This arm holds one rotor and one leg of a 4.1 kg quadcopter. Put the datum at the motor seat's centre, x outward, z up.
- Motor: cross-shaped base, four M3 on a 25 mm circle at 45° to x, screwed from below. Its arms are 6.5 mm wide and its hub is 17 mm across. Under it lies a 35 × 2 mm plate, top at z 0, with two notches 9.5 mm wide on the x axis, open outward from x ±9.25. They clear the arm's locating lugs, and the motor's leads come down through the one at −x. Sleeves 4.6 mm across and 3.5 long, with 6 × 1 mm heads below, carry the screws' force.
- Hull pocket: 22.5 mm wide, z −38 to −14.5, x −238.7 to −194.2. Over the last 3.5 mm its mouth flares by 1.2 mm on all four sides. M4 screws down through it at x −230.2 and −204.2, y −1.5.
- Leg: 12 mm tube on the motor's axis, top end at z −21.
- Brace: 14 mm tube at z −11.5, leaving at −135° from x, its end 20 mm from the motor's axis.
- Three 2.2 mm leads reach the hull at y 5.6, z −30. Their plug, 5.4 × 13.4 × 24 mm, must stow near the motor.

A landing pushes the leg up with 125 N. Wet outdoors. 100 a year.

A hollow arm with sockets in three directions suits powder printing in PA12. The powder leaves through the motor seat and the wire way.

Bending from the leg governs, so the material sits at top and bottom: 5.3 mm thick near the hull and 3.3 mm near the motor, with 1.8 mm sides. The root in the hull is solid except for the screw holes and a 6.4 × 14.4 mm wire way. At the outer screw the moment is 125 × 204 = 25.5 N m. Less the hole, the wire way and the rounded corners, the section has about 15,400 mm⁴, so the stress is near 20 MPa, against some 45 MPa for printed nylon. This ignores the brace's help.

The leg's bore is 12.4 mm and 25 mm deep, and the brace's is 14.4 mm and 18 mm deep; both leave 0.2 mm a side for glue. Below the motor, the socket narrows in a trumpet to the leg. A 3 mm hole drains rain before it reaches the hull.

CAD program (CadQuery, mm):

```python
"""Arm B. Front right and rear left."""

import math
import cadquery as cq


def polar(radius, angle):
    return radius * math.cos(math.radians(angle)), radius * math.sin(math.radians(angle))


M3_HEAD_ROOM = 6.4
M4_LOOSE = 4.6
PRINT_PLAY, LEAD_IN = 0.25, 0.4  # a side
DRAIN_D = 3
HALF_SPAN = 208
REACH = HALF_SPAN * math.sqrt(2)
CORNERS = (45, 135, 225, 315)  # the motor's screws, in degrees from x
HULL_Z, MOTOR_Z = 190, 240
ROOT_R = 100  # the arms part from the hull here to suit the printer's room
ARM_ROOT = (ROOT_R - REACH + 0.1, 27.5, -42.5, -12, 7)  # x, width, bottom, top, corner
ARM_TIP = (-30, 19, -22.5, -1.5, 6)
ARM_FLARE = (ARM_TIP, (-24, 19.5, -22.8, -1.1, 6), (-19, 22, -25, -0.5, 7), (-13, 25, -31, -0.3, 9), (-6, 22, -35, -0.3, 9))
ARM_ROOM = ((ROOT_R - REACH + 6, 23.6, -36.5, -17, 3), (-62, 17, -23, -6.8, 3))  # thin sides, thick top and bottom
TANG_R, TANG_W, TANG_Z, TANG_TOP, TANG_CORNER, TANG_FLARE = 56, 22, 12, 35.5, 4.25, (3, 1.2)
TANG_SCREWS = (64, 90)
TANG_SCREW_Y = 1.5
MOTOR_PLUG = (5.4, 13.4, 24)
MOTOR_PLUG_X = -35
PLUG_WAY, PLUG_WAY_Y, PLUG_WAY_Z = (6.4, 14.4), 5.6, -19.5  # its channel: section, place in the tang, floor in the tip
SOCKET_D, SOCKET_H, SOCKET_NECK = 39, 46, 15.4
SOCKET_FLANK = ((19.1, -21), (17.2, -28), (12, -35), (8.6, -41), (SOCKET_NECK / 2, -SOCKET_H))
LEG_D = 12
LEG_GRIP = 25
GLUE_GAP = 0.4
BRACE_D = 14
BRACE_DROP = 11.5
BRACE_START = 20
BRACE_STUB = 38
BRACE_STUB_D = 17
MOTOR_PCD = 25
MOTOR_PLATE_D = 35
MOTOR_PLATE_T = 2
NEST_X = 12
NEST = (5, 9, 2)
SLEEVE_D, SLEEVE_L = 4.6, 3.5  # takes the screw's force past the nylon

# On an arm, z along the brace.
BRACE_PLACE = cq.Plane(origin=(0, 0, -BRACE_DROP), xDir=(0, 0, -1), normal=(-1, 1, 0))


def turned(profile):
    """A body of revolution about z from (radius, z) corners."""
    return cq.Workplane("XZ").polyline(profile).close().revolve(360, (0, 0, 0), (0, 1, 0))


def beam(rows, ruled=True):
    """A loft along x through rounded rectangles (x, width, bottom, top, corner)."""
    sections = []
    for x, width, z0, z1, corner in rows:
        outline = cq.Workplane("YZ", origin=(x, 0, (z0 + z1) / 2)).rect(width, z1 - z0).val()
        face = cq.Face.makeFromWires(outline)
        sections.append(face.fillet2D(corner, face.Vertices()).outerWire())
    return cq.Workplane(obj=cq.Solid.makeLoft(sections, ruled))


def arm_skin():
    socket = (
        cq.Workplane("XZ")
        .moveTo(*SOCKET_FLANK[-1])
        .lineTo(0, -SOCKET_H)
        .lineTo(0, 0)
        .lineTo(SOCKET_D / 2, 0)
        .lineTo(*SOCKET_FLANK[0])
        .spline(SOCKET_FLANK[1:], tangents=((-0.02, -1), (-0.08, -1)), includeCurrent=True)
        .close()
        .revolve(360, (0, 0, 0), (0, 1, 0))
        .edges(">Z")
        .fillet(1.2)
    )
    stub = turned([
        (0, 5),
        (BRACE_STUB_D / 2 + 1.2, 5),
        (BRACE_STUB_D / 2 + 1.2, 18),
        (BRACE_STUB_D / 2, 25),
        (BRACE_STUB_D / 2, BRACE_STUB - 0.3),
        (BRACE_STUB_D / 2 - 0.3, BRACE_STUB),
        (0, BRACE_STUB),
    ])
    return (
        socket
        .union(beam(ARM_FLARE, ruled=False))
        .union(beam((ARM_ROOT, ARM_TIP)))
        .union(cq.Workplane(obj=stub.val().moved(BRACE_PLACE.location)))
    )


def tang_form():
    """An arm's tang along x from the hull's centre, flared at the shoulder."""
    length, flare = TANG_FLARE
    rows = ((TANG_R, 0), (ROOT_R - length, 0), (ARM_ROOT[0] + REACH, flare))
    return beam([(r, TANG_W + 2 * more, TANG_Z - more, TANG_TOP + more, TANG_CORNER + more) for r, more in rows])


MOTOR_SCREWS = [polar(MOTOR_PCD / 2, a) for a in CORNERS]


def make_arm_a():
    """Front left and rear right; the origin is the motor's seat."""
    (wide, high), middle = PLUG_WAY, (TANG_Z + TANG_TOP) / 2
    hull_z = HULL_Z - MOTOR_Z

    arm = arm_skin().union(tang_form().translate((-REACH, 0, hull_z)))
    arm = arm.cut(
        cq.Workplane("XY", origin=(TANG_R - REACH, -PLUG_WAY_Y, hull_z + middle))
        .box(ROOT_R + 8 - TANG_R, wide, high, centered=(False, True, True))
    )
    arm = (
        arm.copyWorkplane(cq.Workplane("XY", origin=(-REACH, 0, hull_z + TANG_TOP)))
        .pushPoints([(r, TANG_SCREW_Y) for r in TANG_SCREWS])
        .cskHole(M4_LOOSE, M4_LOOSE + 2 * LEAD_IN, 90, depth=TANG_TOP - TANG_Z)
    )
    # rain from the motor leaves before the hull
    arm = arm.cut(cq.Workplane("XY", origin=(ROOT_R + 8 - REACH, 0, hull_z)).circle(DRAIN_D / 2).extrude(middle))

    plug_room = [(x, wide, PLUG_WAY_Z, PLUG_WAY_Z + high, 1) for x in (MOTOR_PLUG_X - MOTOR_PLUG[2] / 2, 0)]
    arm = arm.cut(beam((*ARM_ROOM, *plug_room)))

    seat_r = MOTOR_PLATE_D / 2 + PRINT_PLAY
    arm = arm.cut(turned([
        (0, 0),
        (seat_r + LEAD_IN, 0),
        (seat_r, -LEAD_IN),
        (seat_r, -MOTOR_PLATE_T),
        (0, -MOTOR_PLATE_T),
    ]))
    arm = arm.union(
        cq.Workplane("XY", origin=(0, 0, -MOTOR_PLATE_T))
        .pushPoints([(-NEST_X, 0), (NEST_X, 0)])
        .rect(*NEST[:2])
        .extrude(MOTOR_PLATE_T + NEST[2])
        .edges("|Z")
        .fillet(0.5)
    )
    arm = arm.cut(cq.Workplane("XY").circle(14 / 2).extrude(PLUG_WAY_Z + 2))
    arm = arm.cut(  # the mated plug goes in here
        cq.Workplane("XY", origin=(-MOTOR_PLATE_D / 2, 0, PLUG_WAY_Z))
        .box(MOTOR_PLATE_D / 2 + 7.5, wide, NEST[2] - PLUG_WAY_Z, centered=(False, True, False))
    )

    below = cq.Workplane(cq.Plane(origin=(0, 0, -SOCKET_H), xDir=(1, 0, 0), normal=(0, 0, -1)))
    arm = (  # a driver reaches the motor's screws from below
        arm.copyWorkplane(below)
        .pushPoints(MOTOR_SCREWS)
        .cboreHole(SLEEVE_D + GLUE_GAP / 2, M3_HEAD_ROOM, SOCKET_H - MOTOR_PLATE_T - SLEEVE_L, depth=SOCKET_H)
    )
    leg_bore = LEG_D + GLUE_GAP
    arm = arm.copyWorkplane(below).cskHole(leg_bore, leg_bore + 2 * LEAD_IN, 90, depth=LEG_GRIP)

    brace_bore = BRACE_D + GLUE_GAP
    return (
        arm.copyWorkplane(cq.Workplane(BRACE_PLACE).workplane(offset=BRACE_STUB))
        .cskHole(brace_bore, brace_bore + 2 * LEAD_IN, 90, depth=BRACE_STUB - BRACE_START)
    )


result = make_arm_a().mirror("XZ")
```
